In the gear case of a robot's elbow, this gear drives the long inner shaft that turns the tool flange. It also carries one end of the next gear, which turns at another speed. Distances are from the motors' mounting face.

- Fixed pin, 12 mm across, ending at 31 mm. A ball bearing 12 × 28 × 8 sits on it from 23 to 31 mm and is to carry the gear.
- Pinion: module 2, 26 teeth, 20° pressure angle, from 22 to 40 mm, axis 84 mm away.
- Inner shaft: 14.96 mm across, from 32 mm on, with a key 5 mm wide from 35 to 51 mm that stands 9.5 mm from the axis. It is pushed in last, from the far end of the forearm.
- Next gear: begins at 42 mm and holds a ball bearing 25 × 47 × 12, from 42 to 54 mm, that runs on this part. Its 58 teeth, also module 2, carry 60 N m at peak.
- 29 N m peak, 1,500 rpm, grease; 200 a year.

The gear is a link in a chain of supports: the pin carries it, and it carries its neighbour. So it has a bearing inside and another outside.

The teeth number 58, from the centre distance, and are 16 mm wide, from 23 to 39 mm. The pin's bearing sits inside them in a 31.98 mm bore and takes their force, 29 / 0.058 / cos 20° = 532 N, almost in its own plane. Behind it a 23 mm recess, 1 mm deep, keeps the gear off the pin and the inner ring.

A short hub follows, 25.01 mm across, for the neighbour's bearing, with a 30 mm collar that stops the inner ring at 42 mm.

The pin's bearing must also hold the gear square. The neighbour's teeth load that hub with 60 / 0.058 / cos 20° = 1,101 N. On the 12 × 28 × 8 mm bearing this would land 21 mm beyond the balls and tip the gear with 23 N m. That is too much for one row of small balls, and the long shaft is too slender to help. So a double-row angular-contact bearing, 12 × 32 × 15.9 mm, takes the small one's place, from 21 to 37 mm, 1 mm clear of the housing's wall. Its rows act about 19 mm apart, and the force lands 19 mm beyond its middle, so the nearer row takes 1,101 × 28.5 / 19 = 1,650 N. This gear's own teeth add at most 532 × 11.5 / 19 = 320 N. Together that is 1,970 N, within the row's static rating of about 2,800 N.

The pin's designer is asked to end the pin at 37 mm, and the shaft's to start the shaft at 38 mm, with its key from 40 to 56 mm. To suit, the recess ends at 38 mm and the hub runs to 56 mm. The deep bore alone would leave 2 mm of steel between its floor and the back of the teeth; a second collar, 44 mm across from 39 to 41 mm, makes that 4 mm.

The shaft arrives blind, so its bore is 15 mm, a sliding fit. The keyway's corners leave 2.4 mm of hub under the outer bearing, thin but enough for 29 N m.

Hobbed and case-hardened 16MnCr5 suits the small, fast teeth. Bore and both bearing seats are ground afterwards.

CAD program (CadQuery, mm):

```python
"""Flange gear."""

import math
import cadquery as cq


def steps(z, *stages):
    """The corners of a stepped profile from z up, each stage a (diameter, z at its end)."""
    ends = [z, *(end for _, end in stages)]
    return [point for (d, end), start in zip(stages, ends) for point in ((d, start), (d, end))]


def polar(radius, angle):
    return (radius * math.cos(math.radians(angle)), radius * math.sin(math.radians(angle)))


PRESS = 0.02
BEARING_FIT = 0.01
KEY_WIDTH = 5
KEY_ROOM = 2.3
BACKLASH = 0.15
PIN_BEARING = (12, 32, 15.9)  # double-row angular-contact, holds the flange gear square: bore, outside, width

MODULE, COUNT = 2, 58
LOW, GEAR_WIDTH = 23, 16  # from the motors' face
HIGH = LOW + GEAR_WIDTH
TOP = 56
INNER_SHAFT = (16, 0, 15)  # stock, bore, ground ends
EDGE = 0.5

OUTSIDE = steps(LOW, (MODULE * (COUNT + 2), HIGH), (44, 41), (30, 42), (25 + BEARING_FIT, TOP))
INSIDE = steps(LOW, (PIN_BEARING[1] - PRESS, 37), (23, 38), (INNER_SHAFT[2], TOP))


def eased(points, edge):
    """Chamfers the outer square corners of an anticlockwise (radius, z) outline."""
    out = []
    for a, b, c in zip(points[-1:] + points, points, points[1:] + points[:1]):
        u, v = cq.Vector(b[0] - a[0], b[1] - a[1]), cq.Vector(c[0] - b[0], c[1] - b[1])
        if u.cross(v).z > 0:
            size = min(edge, 0.4 * u.Length, 0.4 * v.Length)
            out += [(b[0] + w.x, b[1] + w.y) for w in (u.normalized() * -size, v.normalized() * size)]
        else:
            out.append(b)
    return out


def half_tooth(radius, module, count, backlash):
    """Half the angle that a 20 degree involute tooth takes up at a radius."""
    pitch, involute = module * count / 2, lambda a: math.tan(a) - a
    base = pitch * math.cos(math.radians(20))
    return (math.pi * module / 2 - backlash) / (2 * pitch) + involute(math.radians(20)) - involute(math.acos(min(base / radius, 1)))


def tooth_gaps():
    """The gaps between spur teeth, the first tooth on +X."""
    pitch = MODULE * COUNT / 2
    root, over = pitch - 1.25 * MODULE, pitch + 1.1 * MODULE
    radii = [root, pitch - 0.6 * MODULE, pitch, pitch + 0.55 * MODULE, over]
    gap = [(r, 180 / COUNT - math.degrees(half_tooth(r, MODULE, COUNT, BACKLASH))) for r in radii]
    gaps = cq.Workplane("XY", origin=(0, 0, LOW - 0.5))
    for k in range(COUNT):
        middle = (k + 0.5) * 360 / COUNT
        a, b = ([polar(r, middle + side * half) for r, half in gap] for side in (-1, 1))
        gaps = (
            gaps.moveTo(*a[0])
            .threePointArc(a[1], a[2])
            .threePointArc(a[3], a[4])
            .lineTo(*b[4])
            .threePointArc(b[3], b[2])
            .threePointArc(b[1], b[0])
            .close()
        )
    return gaps.extrude(GEAR_WIDTH + 1)


outline = [(d / 2, z) for d, z in OUTSIDE + INSIDE[::-1]]
blank = cq.Workplane("XZ").polyline(eased(outline, EDGE)).close().revolve(360, (0, 0, 0), (0, 1, 0))

# The hub's keyway on +X
way = cq.Workplane("XY", origin=(0, 0, LOW - 1)).box(
    INNER_SHAFT[2] / 2 + KEY_ROOM, KEY_WIDTH, TOP - LOW + 2, centered=(False, True, False)
)

result = blank.cut(tooth_gaps()).cut(way)
```
